- Guides a sliding post at the open top of a fixed tube, on a squat bench whose calf rollers adjust in height.
- Datum: the fixed tube's end. The tube is 47.6 mm square outside and 41.6 mm inside.
- The sliding post is 38.1 mm square, powder coated, and travels 124 mm. A 7.5 mm wide slot runs down its rear wall.
- An M6 stop screw comes in through the tube's rear wall, 13 mm below the datum, into that slot. Its nut, 11 mm across flats, sits on the outside of that wall with a flat upward.
- An axle passes 24 mm above the datum at the bottom of the travel.
- A lock knob's 16 mm barrel comes in through the tube's front wall, 28 mm below the datum.
- Worst load: the post presses rearward with 9.7 kN.
- It must slide without grease and take up the tube's tolerance. 10,000 a year.

Steel on coated steel would scrape, so the bush is injection moulded in PP, which slides dry.

A 3 mm rim sits on the tube's end. A sleeve goes 19 mm down inside, and a 7 mm skirt goes round the outside, ending just above the stop screw's nut. The bore is 38.5 mm at the top, 0.2 mm a side round the bare post, and opens slightly downward with the 0.5 degree draft. The sleeve is about 1.3 mm thick at the mouth and 0.95 mm at its lower end.

Tube bores vary, so the sleeve has 0.25 mm of play a side, bridged by eight small crush ribs. Ribs that only just touched a 41.6 mm bore at the mouth and shared the sleeve's draft would fall 0.17 mm short a side at the lower end, and a wider tube would leave the bush loose. So they stand 0.2 mm further out a side and run straight down, without draft, to a 2 mm lead-in at the foot, which takes up bores to 42.0 mm over all the depth above the lead-in. The bush goes in over the post, which backs the thin sleeve as the ribs are squeezed. Whether the post then still slides freely in the tightest tubes is to be tried on the first mouldings. Under a hard push the rear ribs flatten until the sleeve itself bears.

Beside the post's slot about 24.6 mm of width is left to carry load: 9,700 / (24.6 x 19) = 21 MPa if the whole depth bears, which PP takes without much to spare. At first it doesn't: the draft leaves the sleeve 0.33 mm thinner at its lower end, so the mouth takes the push. PP yields at about 30 MPa and flattens there until some 9,700 / (24.6 x 30) = 13 mm of depth carries. That squeezes the mouth by about 13 x 2 x tan 0.5° = 0.23 mm, and the post gains up to that much play.

A 7 mm hole in the rear wall lets the stop screw through, and the screw keeps the bush from lifting out with the post.

The model, in CadQuery:

```python
"""Guide bush."""

from math import radians, tan
import cadquery as cq

INCH = 25.4
HEAVY_WALL = 2
TUBE_R = 3
OUTER_WALL = 3
POST, SLEEVE = 1.5 * INCH, 1.875 * INCH
STOP_DROP = 13
DRAFT = 0.5
LINER_GAP = 0.2
LINER_PLAY = 0.25
CAP_RIM = 3
SKIRT = 7
SKIRT_W = 51
CRUSH_R, CRUSH_PITCH = 1, 22
CRUSH_OUT = 0.2  # the ribs' squeeze in a nominal tube, a side
CRUSH_LEAD_L, CRUSH_LEAD = 2, 0.5  # length and depth of the lead-in at their foot
LINER_WALL = (SLEEVE - POST) / 2 - HEAVY_WALL - LINER_GAP
BUSH_L, BUSH_HOLE = 19, 7


def sleeve_face(tube, depth, wall=HEAVY_WALL):
    """Half the width of a liner's sleeve at that depth in its tube."""
    return tube / 2 - wall - LINER_PLAY - depth * tan(radians(DRAFT))


def rounded_square(width, radius, z=0):
    """A square with rounded corners, drawn at that height."""
    sketch = cq.Sketch().rect(width, width).vertices().fillet(radius)
    return cq.Workplane("XY", origin=(0, 0, z)).placeSketch(sketch)


def liner(tube, rim_w, rim_t, skirt, deep, wall=HEAVY_WALL):
    """Sits in a square tube that ends at z = 0 and runs down."""
    outer, bore = 2 * sleeve_face(tube, 0, wall), tube - 2 * (HEAVY_WALL + LINER_WALL)
    part = (
        rounded_square(rim_w, TUBE_R + 1, -skirt)
        .extrude(skirt + rim_t, taper=DRAFT)
        .faces(">Z")
        .edges()
        .fillet(1.2)
    )
    if skirt:
        part = part.cut(
            rounded_square(tube + 2 * LINER_PLAY, TUBE_R).extrude(-skirt, taper=-DRAFT)
        )
    part = part.union(rounded_square(outer, TUBE_R).extrude(-deep, taper=DRAFT))

    # The ribs have no draft, so that they grip over the depth
    lead_in = cq.Solid.makeCone(
        CRUSH_R - CRUSH_LEAD, CRUSH_R, CRUSH_LEAD_L, pnt=cq.Vector(0, 0, -deep)
    )
    crush = lead_in.fuse(
        cq.Solid.makeCylinder(
            CRUSH_R, deep - CRUSH_LEAD_L, pnt=cq.Vector(0, 0, CRUSH_LEAD_L - deep)
        )
    )
    across = 2 * (tube / 2 - wall + CRUSH_OUT - CRUSH_R)
    for dx, dy in ((across, CRUSH_PITCH), (CRUSH_PITCH, across)):
        part = part.union(
            cq.Workplane("XY")
            .rarray(dx, dy, 2, 2)
            .eachpoint(lambda loc: crush.moved(loc))
        )

    return part.cut(rounded_square(bore, 2, rim_t).extrude(-deep - rim_t, taper=-DRAFT))


bush = liner(SLEEVE, SKIRT_W, CAP_RIM, SKIRT, BUSH_L, OUTER_WALL)
bush = bush.cut(
    cq.Workplane("XZ", origin=(0, 0, -STOP_DROP))
    .circle(BUSH_HOLE / 2)
    .extrude(-SLEEVE / 2)  # the stop screw keeps it in
)

result = bush
```
